Two of these, joined back to back, make the reel that carries 1 km of optical fibre. We need 40,000 a year for 20,000 reels, and one design should serve both sides.

Measure from the joint plane, along the reel's axis:
- The fibre lies on a 2 mm pad round a barrel of 79 mm radius, up to a flange face at 47.5 mm.
- A plug taped to that face reaches out to 114 mm radius. The reel must fit a 260 mm pocket.
- A 0.9 mm lead passes through the flange just above the pad, at 81 mm radius.
- An end disc closes the barrel. Its skirt, 152.7 mm across, enters the mouth; it bears on the barrel's end at 54.7 mm. Its spigot, 28.4 mm across, ends at 22.2 mm and needs centring.
- A 25.4 mm spindle runs through.

A hand may press the flange's edge toward the fibre with 100 N. Use is at -10 to +50 °C.

At 40,000 a year this is an injection moulding, in ABS, which can be welded ultrasonically to its twin and to the disc. The barrel narrows by 0.5 mm in radius toward the joint, so the fibre side draws cleanly.

The 100 N bends the flange at the barrel. A 2.2 mm web carries 56 ribs, 5 mm high at the barrel, which make that section about 14 times as stiff as the web alone. The rim, at 117.5 mm radius, covers the plug.

Two bare sectors hold 3.4 mm wide slots for the lead; the ribs beside them widen to 3 mm at the barrel.

A tongue runs round one half of the joint and a groove round the other, with three pins and three holes in the middle web. Turned over, the same piece fits itself. The tongue carries a 0.4 mm weld ridge. The hub has a 28.6 mm socket for the spigot, and its 26 mm bore stays clear of the spindle.

The model, in FreeCAD:

```python
"""Reel half."""

from math import cos, radians, sin, tan
import FreeCAD as App
import Part
from FreeCAD import Vector

DRAFT, CORE_DRAFT = 0.6, 1
SLOPE, CORE_SLOPE = (tan(radians(angle)) for angle in (DRAFT, CORE_DRAFT))
FIT = 0.15
FLANGE_R, FLANGE_IN, FLANGE_OUT = 117.5, 47.5, 53.5
WALL, FLANGE_WEB = 2.5, 2.2
RIM_W, RIM_ROUND_IN, RIM_ROUND_OUT = 3.2, 3.5, 2
RIB_W, RIB_PITCH, BARE_ANGLE, RING_R = 1.4, 6, 9, 102
BARREL_R, BARREL_END = 79, 54.7
HAUNCH_R, ROOT_W, EDGE_ROOT_W = 92, 1.8, 3  # the ribs grow toward the barrel, most of all beside the bare sectors
SLOT_R, SLOT_W, SLOT_ANGLE = 81.3, 3.4, 12  # lets the fibre's buried end out
TUBE_R = 15.5
CLEAR_R = 13  # the halves' hubs stay clear of the 25.4 mm spindle
SOCKET_R, SOCKET_Z, SOCKET_DEPTH = 14.3, 26, 4
SEAM_R, TONGUE_W, TONGUE_H = 77, 1.2, 0.8  # all three seams lie in the barrel's wall, under one ring horn
MELT, MELT_W = 0.4, 0.6  # weld ridges are drawn as moulded, just touching; each seam closes by MELT under the horn
PIN_R, PIN_D, PIN_H, PINS, PIN_ANGLE = 24, 4, 2, 3, 30

ORIGIN, Z_AXIS = Vector(0, 0, 0), Vector(0, 0, 1)


def corner(shape, radius, z):
    """The shape's circular edge nearest to the (radius, z) point."""
    circles = [edge for edge in shape.Edges if len(edge.Vertexes) == 1]
    return min(circles, key=lambda edge: edge.Vertexes[0].Point.distanceToPoint(Vector(radius, 0, z)))


def trapezoid(radius, z, width, height, angle):
    """The points of a trapezoid that narrows from its base at z; a negative height hangs it."""
    inset = abs(height) / tan(radians(angle))
    return [(radius - width / 2, z), (radius + width / 2, z),
            (radius + width / 2 - inset, z + height), (radius - width / 2 + inset, z + height)]


def ring(points, start=0, arc=360):
    """A profile of (radius, z) points, revolved about Z from the start angle."""
    wire = Part.makePolygon([Vector(r, 0, z) for r, z in points + points[:1]])
    return Part.Face(wire).revolve(ORIGIN, Z_AXIS, arc).rotated(ORIGIN, Z_AXIS, start)


def weld_ridge(radius, z):
    """The points of an energy director that hangs from a face at z."""
    return [(radius - MELT_W / 2, z), (radius, z - MELT), (radius + MELT_W / 2, z)]


def fibre_slot(side):
    r_in, r_out = SLOT_R - SLOT_W / 2, SLOT_R + SLOT_W / 2
    c, s = cos(radians(SLOT_ANGLE / 2)), sin(radians(SLOT_ANGLE / 2))
    end_x, end_y = SLOT_R * c - SLOT_W / 2 * s, SLOT_R * s + SLOT_W / 2 * c
    points = [Vector(x, y, FLANGE_IN) for x, y in (
        (r_in * c, -r_in * s), (r_in, 0), (r_in * c, r_in * s), (end_x, end_y),
        (r_out * c, r_out * s), (r_out, 0), (r_out * c, -r_out * s), (end_x, -end_y),
    )]
    points.append(points[0])
    wire = Part.Wire([Part.Arc(*points[i:i + 3]).toShape() for i in (0, 2, 4, 6)])
    return Part.Face(wire).extrude(Vector(0, 0, FLANGE_WEB)).rotated(ORIGIN, Z_AXIS, side)


def rib_plan(root_w, z):
    """A radial rib's outline at z, from inside the barrel's wall into the rim."""
    inset = (z - web_top) * SLOPE
    side = [(BARREL_R - 0.5, root_w / 2), (RING_R, RIB_W / 2), (FLANGE_R - RIM_W + 0.5, RIB_W / 2)]
    return [Vector(r, inset - y, z) for r, y in side] + [Vector(r, y - inset, z) for r, y in side[::-1]]


def radial_ribs(root_w, start, arc, count):
    base, top = rib_plan(root_w, web_top), rib_plan(root_w, BARREL_END)
    loops = [base, top] + [[base[i - 1], base[i], top[i], top[i - 1]] for i in range(len(base))]
    faces = [Part.Face(Part.makePolygon(loop + loop[:1])) for loop in loops]
    rib = Part.makeSolid(Part.makeShell(faces))
    return [rib.rotated(ORIGIN, Z_AXIS, start + i * arc / (count - 1)) for i in range(count)]


def pin_places(start, z):
    """The centres of the pins or their holes, evenly spaced from the start angle."""
    angles = [radians(start + i * 360 / PINS) for i in range(PINS)]
    return [Vector(PIN_R * cos(angle), PIN_R * sin(angle), z) for angle in angles]


web_top, rim_r = FLANGE_IN + FLANGE_WEB, FLANGE_R - RIM_W
waist_r, rib_h = BARREL_R - FLANGE_IN * SLOPE, FLANGE_OUT - web_top
socket_floor, ribbed, face = SOCKET_Z - SOCKET_DEPTH, 180 - 2 * BARE_ANGLE, MELT / 2

# Flange, half barrel, middle web and hub
outline = [
    (CLEAR_R, face), (waist_r, face), (BARREL_R, FLANGE_IN), (FLANGE_R, FLANGE_IN), (FLANGE_R, FLANGE_OUT),
    (rim_r + rib_h * SLOPE, FLANGE_OUT), (rim_r, web_top), (BARREL_R + rib_h * SLOPE, web_top),
    (BARREL_R, BARREL_END), (BARREL_R - WALL, BARREL_END), (BARREL_R - WALL - (BARREL_END - WALL) * CORE_SLOPE, WALL),
    (TUBE_R + SOCKET_Z * SLOPE, WALL), (TUBE_R, SOCKET_Z), (SOCKET_R + SOCKET_DEPTH * CORE_SLOPE, SOCKET_Z),
    (SOCKET_R, socket_floor), (CLEAR_R + socket_floor * SLOPE, socket_floor),
]
half = ring(outline)
half = half.makeFillet(RIM_ROUND_IN, [corner(half, FLANGE_R, FLANGE_IN)])
half = half.makeFillet(RIM_ROUND_OUT, [corner(half, FLANGE_R, FLANGE_OUT)])
half = half.makeFillet(WALL / 2, [corner(half, TUBE_R, WALL), corner(half, waist_r - WALL, WALL)])

# Radial ribs and the ring rib leave a bare sector at each side, with a slot for the fibre
for side in (0, 180):
    start = side + BARE_ANGLE
    ribs = radial_ribs(ROOT_W, start + RIB_PITCH, ribbed - 2 * RIB_PITCH, ribbed // RIB_PITCH - 1)
    ribs += radial_ribs(EDGE_ROOT_W, start, ribbed, 2)
    ribs.append(ring(trapezoid(RING_R, web_top, RIB_W, rib_h, 90 - DRAFT), start, ribbed))
    half = half.multiFuse(ribs).cut(fibre_slot(side))

# The ribs fall from the barrel's end to the rim's level
half = half.cut(ring([(BARREL_R, BARREL_END), (HAUNCH_R, FLANGE_OUT), (FLANGE_R, FLANGE_OUT), (FLANGE_R, BARREL_END)]))

# Tongue and pins meet the groove and holes of the same piece turned over; the tongue carries the weld ridge
tongue = trapezoid(SEAM_R, face, TONGUE_W, -TONGUE_H, 80)
tongue[3:3] = weld_ridge(SEAM_R, face - TONGUE_H)[::-1]
groove = trapezoid(SEAM_R, face, TONGUE_W + 2 * FIT, TONGUE_H, 80)
half = half.fuse(ring(tongue, 2, 176)).cut(ring(groove, 181, 178))

pin_length = PIN_H + face
pin_tip_r = PIN_D / 2 - pin_length * tan(radians(2))
pins = [
    Part.makeCone(PIN_D / 2, pin_tip_r, pin_length, place, Vector(0, 0, -1))
    for place in pin_places(PIN_ANGLE, face)
]
pin_holes = [Part.makeCylinder(PIN_D / 2 + FIT, WALL, place) for place in pin_places(-PIN_ANGLE, 0)]
result = half.multiFuse(pins).cut(Part.makeCompound(pin_holes)).removeSplitter()
Part.show(result)
```
